Fixed to a centrifuge's lid, this part enters the lock and is caught there by a bolt. Heights are from the lid's top face; other positions from the centre of its two M4 screws, which are 41 mm apart and also hold the handle above.

- The lid's edge is 20 mm in front. The handle leaves a hollow 3.5 mm high over the lid.
- Hinge axis: 382 mm behind, 5.5 mm down.
- Slot in the machine: 27 × 6.4 mm, centred 29.3 mm in front and 20.5 mm down.
- Bolt: 4.9 mm round, 28 mm in front and 39.5 mm down, sliding sideways. Its tip rests 6.5 mm left of centre and draws back to 2 mm left. Closing the lid must push it aside. Its guide begins 1.5 mm left of centre and reaches to the right, from 28.5 to 51.5 mm down.
- A switch lever is pressed 7.5 to 11 mm left of centre, at 52 mm down.
- The bolt holds it against 130 N upward.
- Wiped with ethanol. 2,000 a year.

A flat tongue bent down from a flat foot does all of this, so I cut it by laser from 2 mm 304 stainless and bend it once. The foot lies on the lid under the handle. As the lid's edge supports it, only about 11 mm stands free.

At the lock the tongue moves on an arc about the hinge, some 4° off vertical. The tongue leans by the same 4°, so it passes the slot with about 2 mm on both faces. At the top it is 26 mm wide and fills the slot within 0.5 mm a side, which keeps the eye in line with the bolt.

The eye is a notch open to the bolt's side, 4 mm deep and 7 mm high. The bolt enters it by 3.5 mm. Below it a ramp drives the bolt aside, and the tongue's end presses the switch.

Beside the eye 6 × 2 mm remains. With 130 N at the notch's mouth, 7 mm off the middle: 130/12 + 130 × 7/12 = 87 MPa, well under the yield of 304.

The model, in CadQuery:

```python
"""Striker. A tongue whose eye is open to the bolt's side, with a ramp below it. It leans along its swing about the hinge, and its corners lead it into the slot.

The origin is on the machine's axis at the height of the bench, with the front toward -y: the lid's top face is at z = 182.5, the screws' centre at x = 0, y = -180."""

from math import cos, radians, sin, tan
import cadquery as cq

CLEAR = {2.5: 2.9, 3: 3.4, 4: 4.5, 5: 5.5}


def pair(x, y):
    return [(-x, y), (x, y)]


POD_Z = 161
LID_Z = 178
LID_T = 4.5
LID_TOP = LID_Z + LID_T
HANDLE_SCREWS = pair(20.5, -180)
LOCK_Y = -208
STRIKER_W = 26
STRIKER_T = 2
HOOK_X, HOOK_DEPTH, STRIKER_TIP, STRIKER_LEAN = -3, 4, 130.5, 4
BOLT_Z = 143
GUIDE_D = 5
BOLT_X = -6.5
BOLT_D = GUIDE_D - 0.1

half, eye = STRIKER_W / 2, BOLT_Z - BOLT_D / 2
c, s = cos(radians(STRIKER_LEAN)), sin(radians(STRIKER_LEAN))
lean = lambda z: LOCK_Y - (z - eye) * tan(radians(STRIKER_LEAN))
tip, shoulder = [(z - eye) / c for z in (STRIKER_TIP, POD_Z)]

# The bent sheet, with an inner radius of its thickness
t = STRIKER_T / 2
top, end = LID_TOP + STRIKER_T, POD_Z - 0.5
inner = (lean(LID_TOP) + t / c, LID_TOP)
outer = (lean(top) - t / c, top)
bent = (
    cq.Workplane("YZ")
    .polyline([
        (-185, LID_TOP),
        inner,
        (lean(end) + t * c, end + t * s),
        (lean(end) - t * c, end - t * s),
        outer,
        (-185, top),
    ])
    .close()
    .extrude(half, both=True)
    .edges(cq.selectors.NearestToPointSelector((0, *inner)))
    .fillet(STRIKER_T)
    .edges(cq.selectors.NearestToPointSelector((0, *outer)))
    .fillet(2 * STRIKER_T)
)

# The plate under the handle's screws
y0, y1 = -190, -173.5
plate = (
    cq.Workplane("XY", origin=(0, (y0 + y1) / 2, LID_TOP))
    .rect(2 * 27, y1 - y0)
    .extrude(STRIKER_T)
    .edges("|Z")
    .fillet(4)
    .faces(">Z")
    .workplane(origin=(0, 0, 0))
    .pushPoints(HANDLE_SCREWS)
    .hole(CLEAR[4])
)

# The tongue below the machine's slot
outline = [
    (-half, shoulder), (-half, tip + 4), (2 - half, tip), (BOLT_X - 1, tip), (HOOK_X, -2), (HOOK_X, 0),
    (HOOK_X - HOOK_DEPTH, 0), (HOOK_X - HOOK_DEPTH, 7), (HOOK_X, 7),
    (HOOK_X, shoulder - 5), (half - 3, shoulder - 5), (half, shoulder - 1), (half, shoulder),
]
section = cq.Sketch().polygon(outline + outline[:1]).vertices("not >Y").fillet(0.6).reset()
tongue = (
    cq.Workplane(cq.Plane(origin=(0, LOCK_Y, eye), xDir=(1, 0, 0), normal=(0, -c, -s)))
    .placeSketch(section)
    .extrude(STRIKER_T / 2, both=True)
)

result = bent.union(plate).union(tongue)
```
